- Coordinates: x from the part's middle, y back from the product's front face, z up from the floor of the breakers' terminal pockets.
- It joins two screw terminals at x −22.5 and +22.5 in a 690 V panel, at 63 A continuous.
- Each terminal clamps flat metal centred on y 1 with an M4 screw along y, axis at z 4.5. Its pocket is 9 mm wide.
- Another phase's fork, 8.4 mm wide, stands 13.5 mm to the left of each terminal; 5.5 mm of air is required.
- Between the terminals it lies in a channel at y 2.8: 1.5 mm wide, 50.2 mm long, roof at z 28.3, roof corners R6 left and R7 right.
- Between the legs, stay 5 mm above live copper that crosses beneath, up to z 16.3.
- It must reach the channel's plane by z 17.
- Hand load: 17 N front to back per terminal, acting at z 22.7.
- Yearly need: 100,000.

The channel is only 1.8 mm behind the terminals' clamping plane, so a plain slant is enough. The legs lean back 15° from z 10 and reach the channel's plane at 10 + 1.8/tan 15° = 16.7 mm; the bend there runs out at z 17.0. That takes two bends a leg.

A progressive die cuts and bends the part from 1.5 mm half-hard copper ETP. The bar is 6.7 mm high, which gives 10 mm² for 63 A. Its lower edge sits at z 21.6, 5.3 mm above the copper crossing beneath. The hand load puts 17 × 14.6 / 1.875, about 132 MPa, in each neck, which can yield from 180 MPa: met.

The forks have slots 4.7 mm wide and 7.1 mm deep for the M4 screws. The left prong is narrowed to 1.2 mm, so the gap to the next phase is 13.5 − 4.2 − 3.55 = 5.75 mm. The right prong keeps 1.85 mm. The unequal top corners follow the channel's roof.

The part in build123d (millimetres):

```python
"""Conductor L3."""

from functools import cache
from math import radians, tan
from build123d import *

BREAKER_PITCH = 45
BREAKERS = (-BREAKER_PITCH / 2, BREAKER_PITCH / 2)
L1, L2, L3 = POLES = (-1, 0, 1)  # pole pitches from a breaker's middle
DEPTH = 11
COPPER, FORK_Y, NECK, KNEE_Z, NECK_ANGLE = 1.5, 1, 5, 10, 15
SLOT, SLOT_DEPTH, SLOT_R, LEAD_IN = 4.7, 7.1, 2.3, 1
WIDE, NARROW = 1.85, 1.2  # narrow prongs face the middle pole and leave it 5.75 of air
NECK_Z, SHOULDER_Z, EDGE_R = 8.1, 7.6, 0.8
PRONGS = {L1: (WIDE, NARROW), L2: (WIDE, WIDE), L3: (NARROW, WIDE)}
LANE_PITCH, BEND_R = 2.7, 1.5
LANE = {pole: DEPTH / 2 - pole * LANE_PITCH for pole in POLES}  # L1 runs at the rear
CRANK_ANGLE = {L1: 90, L2: 58}  # L3's necks slant straight into its lane
BEND_Z = {L1: 17.6, L2: 17.9}  # where the cranks leave their lanes
SPINE_LENGTH = BREAKER_PITCH + NECK
SPINE_HEIGHT, HAUNCH_R = 6.7, 3  # 10 mm2
SPINE_TOP = {L1: 27.7, L2: 28, L3: 28.3}  # over 5 clear of the cranks that pass beneath, for 690 V sealed
SPINE_Z = {pole: top - SPINE_HEIGHT for pole, top in SPINE_TOP.items()}
SPINE_R = {L1: (4, 9), L2: (5, 8), L3: (6, 7)}  # unlike corners seat a spine in one channel, one way round


def leg(pole):
    """Centre line (y, z) of a leg, from the fork's tip over the corners of its bends to the top of the spine."""
    slant, offset = tan(radians(NECK_ANGLE)), LANE[pole] - FORK_Y
    crank = [(LANE[pole], KNEE_Z + offset / slant)]
    if pole in CRANK_ANGLE:
        angle = radians(CRANK_ANGLE[pole])
        upper = BEND_Z[pole] - (BEND_R + COPPER / 2) * tan(angle / 2)
        rise = (upper - KNEE_Z - offset / tan(angle)) / (1 - slant / tan(angle))
        crank = [(FORK_Y + rise * slant, KNEE_Z + rise), (LANE[pole], upper)]
    return [(FORK_Y, 0), (FORK_Y, KNEE_Z), *crank, (LANE[pole], SPINE_TOP[pole])]


def prong(pole, x, side):
    """Corners (x, z, radius) of half the fork at x, from the neck round the tip to the slot's end."""
    width = PRONGS[pole][side > 0]
    inner, outer, tip_r = SLOT / 2, SLOT / 2 + width, 0.36 * width
    corners = [(NECK / 2, NECK_Z, EDGE_R), (outer, SHOULDER_Z, EDGE_R), (outer, 0, tip_r),
               (inner + width / 3, 0, tip_r), (inner, LEAD_IN, EDGE_R), (inner, SLOT_DEPTH, SLOT_R)]
    return [(x + side * u, z, r) for u, z, r in corners]


def rounded(corners):
    """A face with these corners (x, y, radius)."""
    with BuildSketch(mode=Mode.PRIVATE) as face:
        Polygon(*[corner[:2] for corner in corners], align=None)
        for x, y, r in corners:
            if r:
                fillet(face.vertices().sort_by_distance((x, y, 0))[0], r)
    return face.sketch


@cache
def conductor(pole):
    """A spine with two cranked, forked legs."""
    outline = [(side * SPINE_LENGTH / 2, SPINE_TOP[pole], SPINE_R[pole][side > 0]) for side in (1, -1)]
    left, right = (prong(pole, x, -1) + prong(pole, x, 1)[::-1] for x in BREAKERS)
    outline += left + [(x, SPINE_Z[pole], HAUNCH_R) for x in (left[-1][0], right[0][0])] + right
    with BuildPart() as part:
        with BuildSketch(Plane.YZ):
            with BuildLine():
                FilletPolyline(*leg(pole), radius=BEND_R + COPPER / 2)
            trace(line_width=COPPER)
        extrude(amount=BREAKER_PITCH, both=True)
        with BuildSketch(Plane.XZ):
            add(rounded(outline))
        extrude(amount=-DEPTH, mode=Mode.INTERSECT)
    return part.part


result = conductor(L3)
```
